This is the stiff bar at the free edge of a gate's mesh. x = 0 is its face toward the housing, y = 0 the mesh, z = 0 mid-height.

The mesh is 800 mm high and ends in a 3 mm square bead on its -y side. When the gate is open, the bar stops on two rounded lips centred at y = ±2.7.

When closed, it hangs in a fixed hook. The hook's wall is at x = 12 to 15, y = 5 to 12. Its lip covers x = 14 to 25, y = 5.0 to 7.3, and its floor starts at y = 9.5. The bar must come free by moving 10.5 mm toward +x; keep within x = 30.

A handle seats on the -y side, with three split pegs for 6 mm holes at x = 18, z = 262, 305 and 348; they catch 11.2 mm behind the seat. End plugs catch in 5 mm holes in the +y wall at x = 11, 13 mm from each end.

Pull: 400 N, spread over 600 mm of hook. Indoors, handled daily. 60,000 a year.

One constant section does all the work here, so the rod is an aluminium 6063-T6 extrusion, sawn to 804 mm, drilled in a jig and anodised dark grey.

The section is 29 × 18 mm with 1.4 mm walls. At the mesh's edge a groove holds the bead behind a 2 mm slit, and the faces beside it land on the housing's lips. The middle is a closed hollow, which keeps the rod stiff and receives the end plugs.

At the far side the wall runs on into a J. Its lip lies at y = 7.6 to 9, in the space between the hook's lip and floor, and points back to x = 15, where it meets the hook's wall. That gives the full 10 mm of overlap. The pull is 400 / 600 = 0.67 N/mm, with a 6.4 mm lever on the J's root: 0.67 × 6.4 × 6 / 1.4² ≈ 13 MPa.

The handle's holes go through front and back, 10.9 mm apart over the walls, so the pegs snap behind the back one.

The model, in CadQuery:

```python
"""Locking rod."""

import cadquery as cq

PLAY = 0.2
INSIDE_R = 0.6
SKIN = 1.4
MESH_Z = 27
MESH_H = 800
HEM = 3
HEM_SLIT = 2
MID_Z = MESH_Z + MESH_H / 2
ROD_W = 29
ROD_H = 804
ROD_FRONT = 9
ROD_CREASE = 11
ROD_NOSE, ROD_BACK, ROD_HOOK, ROD_TIP = 4.8, 1.9, 9, 15
CLIP_X = 11
CLIP_Z = 13
CLIP_HOLE = 5
HANDLE_Z = 732
PEG_X = 18
PEG_PITCH = 43
PEG_HOLE = 6
ROD_HOLES = [HANDLE_Z - MID_Z + k * PEG_PITCH for k in (-1, 0, 1)]


def rod_outline():
    """An arrowhead with a J at its back; x = 0 faces the housing, y = 0 is the mesh."""
    lip, heel = ROD_HOOK - SKIN, ROD_NOSE - 0.3
    return (
        cq.Workplane("XY")
        .polyline([(0, -ROD_NOSE), (ROD_CREASE, -ROD_FRONT), (ROD_W, -ROD_FRONT), (ROD_W, ROD_HOOK), (ROD_TIP, ROD_HOOK), (ROD_TIP, lip),
                   (ROD_W - SKIN, lip), (ROD_W - SKIN, ROD_BACK), (SKIN, ROD_BACK), (SKIN, heel), (0, heel)])
        .close()
        .extrude(ROD_H / 2, both=True)
        .edges("|Z").edges(">X").fillet(1.8)
        .edges("|Z").edges("<X").fillet(INSIDE_R)
    )


def rod_hollow():
    x, front, back = 2 * SKIN + HEM + 2 * PLAY, SKIN - ROD_FRONT, ROD_BACK - SKIN
    return (
        cq.Workplane("XY")
        .polyline([(x, front + 1.9), (ROD_CREASE + 0.3, front), (ROD_W - SKIN, front), (ROD_W - SKIN, back), (x, back)])
        .close()
        .extrude(ROD_H / 2, both=True)
    )


# groove for the mesh's bead
groove = (
    cq.Workplane("XY", origin=(SKIN, ROD_BACK - SKIN - (HEM + 1), 0))
    .box(HEM + 2 * PLAY, HEM + 1, ROD_H, centered=(False, False, True))
)
slit = (
    cq.Workplane("XY", origin=(SKIN, ROD_BACK - SKIN - HEM_SLIT, 0))
    .box(2 * SKIN + 1, HEM_SLIT, ROD_H, centered=(True, False, True))
)

peg_holes = (
    cq.Workplane("XZ", origin=(0, -ROD_FRONT, 0))
    .pushPoints([(PEG_X, z) for z in ROD_HOLES])
    .circle(PEG_HOLE / 2)
    .extrude(ROD_FRONT + ROD_BACK + 1, both=True)
)

# for the plugs' barbs
clip_holes = (
    cq.Workplane("XZ", origin=(0, ROD_BACK, 0))
    .pushPoints([(CLIP_X, way * (ROD_H / 2 - CLIP_Z)) for way in (-1, 1)])
    .circle(CLIP_HOLE / 2)
    .extrude(2 * SKIN, both=True)
)

result = (
    rod_outline()
    .cut(rod_hollow())
    .cut(groove)
    .cut(slit)
    .cut(peg_holes)
    .cut(clip_holes)
)
```
